Design the middle segment of a bionic hand's ring finger; ten are needed a year.

Datum: its first hinge pin, x toward the tip, z toward the palm side. Behind it is a fork with a 7.2 mm slot, 15 mm wide and 13 mm high outside, reaching 6.7 mm past the pin; the slot's floor lies 7 mm behind the pin. That pin, a 3 mm dowel, is fixed in the fork and turns in your part. At x = 23 your part carries the end segment, whose tongue is 6.2 mm thick and reaches 6.2 mm past its pin. Its full body, about 13 mm wide and 12 mm high, begins 6.5 mm ahead of that pin. This second dowel, 12 mm long, must be fixed in your part.

The joints bend 80 and 60 degrees toward the palm, and stop straight. A closing and an opening cord, each 0.8 mm thick, arrive at z = +4.2 and -4.2, and go on at z = ±3.6. The closing cord pulls 59 N in steady use, 176 N at stall, also in a fully bent joint.

The neighbours call for a tongue behind and a fork ahead, with only 9.5 mm of full body between them. The tongue is 6.6 mm thick, with a 3.2 mm running hole. The fork's slot is 6.8 mm, its cheeks are 3.3 mm, and its 3.1 mm holes take the glued dowel. At stall the first pin presses with 176 / (6.6 × 3) = 9 MPa. The second lies in 2.6 mm of each cheek, which gives 176 / (2 × 2.6 × 3) = 11 MPa.

A bent joint turns the closing cord through nearly a right angle. Its channel therefore lies 0.8 mm deeper in the tongue and rises round a lip of 2 mm radius, where a sharp edge would cut the cord. Both cords then lie in a 2.2 mm groove round the hub, which stays solid under the pin.

PLA is printed on the segment's back in 0.15 mm layers that run lengthwise, and the holes are drilled to size.

CAD program (CadQuery, mm):

```python
"""Ring middle."""

import math
import cadquery as cq

PLAY = 0.3  # between pieces that move on each other


class Knuckle:
    def __init__(self, width, height, tongue, lever):  # lever: from the pin to each cord
        self.width, self.height, self.tongue, self.lever = width, height, tongue, lever


MEDIUM, SMALL = Knuckle(15, 13, 6.6, 4.2), Knuckle(13.4, 12, 6.2, 3.6)
PIN_SEAT = 3.1
PIN_FREE = 3.2
CHANNEL_D = 2
TONGUE_MOUTH = 3.5
LIP_R, LIP_DROP = 2, 0.8  # the closing cord bends round a lip in each tongue, and its channel lies so much deeper there


def polar(r, angle):
    return r * math.cos(math.radians(angle)), r * math.sin(math.radians(angle))


def row_at(rows, x):
    """The row at x, on curves that pass through the given rows and never overshoot them."""
    k = max(0, min(len(rows) - 2, sum(r[0] <= x for r in rows) - 1))
    rate = lambda i: [(v - u) / (rows[i + 1][0] - rows[i][0]) for u, v in zip(rows[i], rows[i + 1])]
    slope = lambda i: [2 * p * q / (p + q) if p * q > 0 else 0 for p, q in zip(rate(max(i - 1, 0)), rate(min(i, len(rows) - 2)))]
    h = rows[k + 1][0] - rows[k][0]
    t = (x - rows[k][0]) / h
    return [(1 + 2 * t) * (1 - t) ** 2 * a + t * (1 - t) ** 2 * h * p + t * t * (3 - 2 * t) * b + t * t * (t - 1) * h * q
            for a, b, p, q in zip(rows[k], rows[k + 1], slope(k), slope(k + 1))]


def steps(a, b, most):
    n = max(1, math.ceil(abs(b - a) / most))
    return [a + (b - a) * k / n for k in range(n + 1)]


def reach(knuckle):
    """From a finger pin to the end of its fork or tongue."""
    return knuckle.height / 2 + 0.2


def channel_z(lever, side):
    """A cord's channel in a tongue: side is 1 for the closing cord and -1 for the opening one."""
    return lever - LIP_DROP if side > 0 else -lever


SIDES = (-1, 1)  # signs: of y for a tongue's two flanks, of z for the opening and the closing cord


def both(half):
    return -half, half


def sided(side, span):
    return side * span[0], side * span[1]


def block(x, y, z):
    """A box between two values on each axis."""
    return (cq.Workplane(origin=(sum(x) / 2, sum(y) / 2, sum(z) / 2))
            .box(abs(x[1] - x[0]), abs(y[1] - y[0]), abs(z[1] - z[0])))


def rod(a, b, d):
    """A cylinder from one point to another."""
    way = cq.Vector(*b) - cq.Vector(*a)
    return cq.Workplane(obj=cq.Solid.makeCylinder(d / 2, way.Length, cq.Vector(*a), way))


def oval(x, b, h, fullness):
    """A section across x, 2 b wide and 2 h high; fullness 2 is an ellipse, 3 is full."""
    points, count = [], 24
    for k in range(count):
        c, s = polar(1, 360 * k / count - 90)
        r = (abs(c) ** fullness + abs(s) ** fullness) ** (-1 / fullness)
        points.append(cq.Vector(x, b * r * c, h * r * s))
    return cq.Wire.assembleEdges([cq.Edge.makeSpline(points, periodic=True, parameters=list(range(count + 1)))])


def joint_outline(knuckle):
    """Side view of a fork or tongue that points to +x: round on the palm side, square on the back, where it stops the straight finger."""
    r = reach(knuckle)
    return (cq.Workplane("XZ").moveTo(-r - 1, -r).lineTo(r, -r).lineTo(r, 0)
            .threePointArc(polar(r, 45), (0, r)).lineTo(-r - 1, r).close())


def joint_waste(knuckle, kind):
    """What is taken from a segment's end to leave a fork or a tongue."""
    r = reach(knuckle)
    waste = (block((0.5, r + 2), both(knuckle.width), both(knuckle.height))
             .cut(joint_outline(knuckle).extrude(knuckle.width, both=True)))
    if kind == "fork":
        return waste.union(block((-r - PLAY, r + 2), both(knuckle.tongue / 2 + PLAY), both(knuckle.height)))
    for side in SIDES:
        waste = waste.union(block((-r - PLAY, r + 2), sided(side, (knuckle.tongue / 2, knuckle.width)), both(knuckle.height)))
    return waste


def tongue_ways(knuckle):
    """In a tongue: the groove round the hub that both cords run on, their channels, and the pin's hole."""
    r, closing = reach(knuckle), channel_z(knuckle.lever, 1)
    bend = LIP_R + CHANNEL_D / 2
    # the closing cord's channel turns up round the lip, into the groove
    path = (cq.Workplane("XZ").moveTo(-r - 1, closing).lineTo(0.1 - TONGUE_MOUTH - LIP_R, closing)
            .tangentArcPoint((bend, bend)))
    channel = cq.Workplane("YZ", origin=(-r - 1, 0, closing)).circle(CHANNEL_D / 2).sweep(path)
    return (block((-TONGUE_MOUTH, r + 1), both(CHANNEL_D / 2 + 0.1), both(r + 1))
            .cut(rod((0, -2, 0), (0, 2, 0), 2 * knuckle.lever - 1.2))
            .cut(block((-TONGUE_MOUTH, 0), both(2), both(knuckle.lever - CHANNEL_D / 2 - 0.2)))
            .union(rod((-r - 1, 0, -knuckle.lever), (0.5 - TONGUE_MOUTH, 0, -knuckle.lever), CHANNEL_D))
            .union(channel)
            .union(rod((0, -knuckle.tongue, 0), (0, knuckle.tongue, 0), PIN_FREE)))


def segment_skin(length, first, second):
    """A finger segment's outer body, a little tapered between its two knuckles."""
    rows = [(0, first.width / 2, first.height / 2), (length * 0.6, second.width / 2 + 0.1, second.height / 2),
            (length, second.width / 2, second.height / 2)]
    span = steps(-reach(first) - 1, length + reach(second) + 1, 7)
    sizes = [row_at(rows, min(max(x, 0), length)) for x in span]
    return cq.Workplane(obj=cq.Solid.makeLoft([oval(x, b, h, 2.8) for x, (_, b, h) in zip(span, sizes)]))


length, first, second = 23, MEDIUM, SMALL

part = (
    segment_skin(length, first, second)
    .cut(joint_waste(first, "tongue").rotate((0, 0, 0), (0, 0, 1), 180))
    .cut(tongue_ways(first).rotate((0, 0, 0), (0, 0, 1), 180))
    .cut(joint_waste(second, "fork").translate((length, 0, 0)))
    .cut(rod((length, -second.width, 0), (length, second.width, 0), PIN_SEAT))
)
for side in SIDES:
    start = channel_z(first.lever, side)
    part = part.cut(rod((reach(first) + 0.5, 0, start), (length - reach(second), 0, side * second.lever), CHANNEL_D + 0.2))

result = part
```
